- Carries one end of a key shaft on a flute, and lets the shaft be taken out with a screwdriver.
- **Datum:** the inner face of a post, a flat on its 5.2 mm ball, 2 mm from the ball's middle. The post has an M2 × 0.4 thread from this face outward for 3.08 mm, then a 2.5 mm counterbore, 1.2 mm deep at its edge.
- **Shaft:** stainless steel, its end 0.1 mm from the datum. In it is a 1.2 mm hole, 1.55 mm deep, with a drill point 0.36 mm deeper.
- A key tube, 2.5 mm in bore, runs against the datum face.
- **Load:** up to 10 N sideways, while the shaft rocks by about 9°.
- The shaft's end float should be under 0.1 mm. The screw must not creep inward and bind it.
- Breath and sweat reach it. 3,000 are needed a year, 3 per flute.

To keep the screw from creeping inward, it tightens against a shoulder and not against the shaft. The 2.46 mm head is 1.2 mm long; it seats in the counterbore and ends flush with its edge. From there the threaded part reaches 3.08 mm, just level with the post's inner face, so the key tube meets only the post.

The pivot is 1.15 mm across, for 0.05 mm of play in the hole, and 1.8 mm long. Its chamfered tip stops about 0.05 mm short of the drill point's cone, which limits the end float. With 10 N acting 0.8 mm from its root, it bears 8 / 0.149 = 54 MPa.

A relief of 1.3 mm diameter behind the head lets the thread run out. The slot is 0.4 mm wide and 0.7 mm deep. Stainless steel 303 turns well and, kept oiled, resists breath and sweat. The slot is cut first, while there is still bar to hold.

The model, in FreeCAD:

```python
"""Pivot screw."""

from math import sqrt
import FreeCAD as App
import Part
from FreeCAD import Vector

BALL_D = 5.2
SMALL_BALL_D = 4.6
FACE = {BALL_D: 2, SMALL_BALL_D: 1.7}
HINGE_BORE = 2.5
ROD_D = 2.46
THREAD_D = 2
RELIEF_D = 1.3
RELIEF_L = 1.1
PIVOT_D = 1.15
PIVOT_L = 1.8
PIVOT_HEAD = 1.2
SLOT_W = 0.4
SLOT_DEPTH = 0.7


def cheek(ball, hole):
    """From the middle of a ball to the edge of a hole through it."""
    return sqrt(ball ** 2 - hole ** 2) / 2


PIVOT_SCREW_L = round(cheek(BALL_D, HINGE_BORE) + FACE[BALL_D], 2)


def turned(*corners):
    """An outline of (radius, height), revolved about Z."""
    points = [Vector(r, 0, z) for r, z in corners]
    outline = Part.makePolygon(points + points[:1])
    return Part.Face(outline).revolve(Vector(0, 0, 0), Vector(0, 0, 1), 360)


def slotted(*corners, slot=SLOT_W):
    """A turned screw whose slotted end is at z = 0."""
    screw = turned((0, 0), *corners, (0, corners[-1][1]))
    return screw.cut(Part.makeBox(slot, 2 * ROD_D, SLOT_DEPTH, Vector(-slot / 2, -ROD_D, 0)))


def screw_tip(end):
    chamfer = [(THREAD_D / 2, end - 0.2), (THREAD_D / 2 - 0.2, end)]
    return chamfer + [(PIVOT_D / 2, end), (PIVOT_D / 2, end + PIVOT_L - 0.3), (PIVOT_D / 2 - 0.3, end + PIVOT_L)]


shoulder = PIVOT_HEAD
end = PIVOT_SCREW_L

result = slotted((ROD_D / 2, 0), (ROD_D / 2, shoulder), (RELIEF_D / 2, shoulder), (RELIEF_D / 2, shoulder + RELIEF_L),
                 (THREAD_D / 2, shoulder + RELIEF_L), *screw_tip(end))
Part.show(result)
```
